- Job: close the middle of a lamp ring on top of a small quadcopter, and hold ring and lamp board together.
- Datum: the ring's axis; z from the ground.
- Ring: bore 23.6 mm, open at the top, z 24.5. A ledge at z 23.3 narrows it to about 21.5 mm. The ring rests on four fixed tabs.
- Lamp board: pressed against the same tabs from below, top face at z 20.3, 0.8 mm thick. It has a central 8 mm opening and two 1.6 mm holes at y = ±6.5. Its lead leaves a socket 1.75 mm high at x = 7.2 and goes down through the opening, on the -y side.
- Load: the aircraft may land upside down, 0.9 N, and must not rattle in flight.
- The upper face is in full view and must be free of marks.
- Number: 20,000 a year.

A visible cover with fixings only underneath suits a moulding, here in white polycarbonate. The plate is 1.2 mm thick, so it lies flush with the ring. At 23.4 mm across it has 0.1 mm play all round and overlaps the ledge by about 1 mm.

Two 3 mm bosses stand over the board's holes and take 1.2 mm thread-forming screws from below. They end 0.1 mm above the board. Tightening the screws springs the board up by that much, and the spring keeps ring and disc clamped. The pilot holes stop 1 mm under the visible face. A 0.2 mm radius strengthens each boss at its root.

The bosses must not mark the upper face. Plain 3.4 mm bosses would: their walls are 1.2 mm, as thick as the plate, and above about 0.7 mm they draw sink marks into the face. A 0.7 mm wall makes a boss of only 2.4 mm, twice the screw, which could split. So the bosses are 3 mm, with 1 mm walls, and a groove 0.35 mm deep and 1 mm wide is sunk into the plate round each root, which leaves 0.85 mm of plate there. The largest ball that fits inside the plastic at a boss is then about 1.3 mm across, against 1.6 mm at a plain boss and 1.2 mm in the plate.

The gate would scar the top, so the plastic enters through a 1.2 mm stub underneath. The stub stands over the board's central opening, off centre and more than 2 mm clear of the lead, where its broken end touches nothing. At its root the plastic is about 1.5 mm thick. The gate packs this spot best, but the first mouldings must be checked for a sink mark or dull patch on the face above it and above the bosses.

The part in build123d (millimetres):

```python
"""Top disc. Its z = 0 is the plate's underside, 23.3 mm from the ground."""

import math
from build123d import *

TOP = 24.5
DRAFT = 0.6
BOSS_D = 3
GROOVE_W, GROOVE_DEEP = 1, 0.35  # round each boss's root, against sink marks in the visible face
BOARD_PILOT_D = 1
RING_BORE = 23.6
RING_PLAY = 0.1
DISC_T = 1.2
DISC_SCREW_AT, DISC_GATE_AT, DISC_GATE_D = 6.5, (-2, 2), 1.2
THIN_BOARD = 0.8
LIGHT_Z = 19.5


def lean(height, angle=DRAFT):
    return abs(height) * math.tan(math.radians(angle))


def pin(d, root, tip, at=(0, 0), draft=DRAFT):
    """A drafted round boss or core pin, d across at its tip."""
    return Solid.make_cone(d / 2 + lean(tip - root, draft), d / 2, abs(tip - root), Plane((*at, root), z_dir=(0, 0, math.copysign(1, tip - root))))


r, foot = RING_BORE / 2 - RING_PLAY, LIGHT_Z + THIN_BOARD + 0.1 - (TOP - DISC_T)
with BuildPart() as p:
    with BuildSketch(Plane.XZ):
        Polygon((0, 0), (r, 0), (r - 0.02, DISC_T - 0.15), (r - 0.15, DISC_T), (0, DISC_T), align=None)
    revolve(axis=Axis.Z)
    with GridLocations(0, 2 * DISC_SCREW_AT, 1, 2):  # its screws spring the light board onto these, which clamps the ring
        add(pin(BOSS_D + 2 * GROOVE_W, -0.1, GROOVE_DEEP), mode=Mode.SUBTRACT)
        add(pin(BOSS_D, GROOVE_DEEP, foot))  # stands on the groove's floor
        add(pin(BOARD_PILOT_D, foot - 0.1, 0.2, draft=0.3), mode=Mode.SUBTRACT)
    fillet(p.edges().filter_by(GeomType.CIRCLE).filter_by_position(Axis.Z, GROOVE_DEEP - 0.01, GROOVE_DEEP + 0.01), 0.2)  # both corners of each groove
    add(pin(DISC_GATE_D, 0, foot, DISC_GATE_AT))  # the gate breaks off this stub, over the light board's opening

result = p.part
```
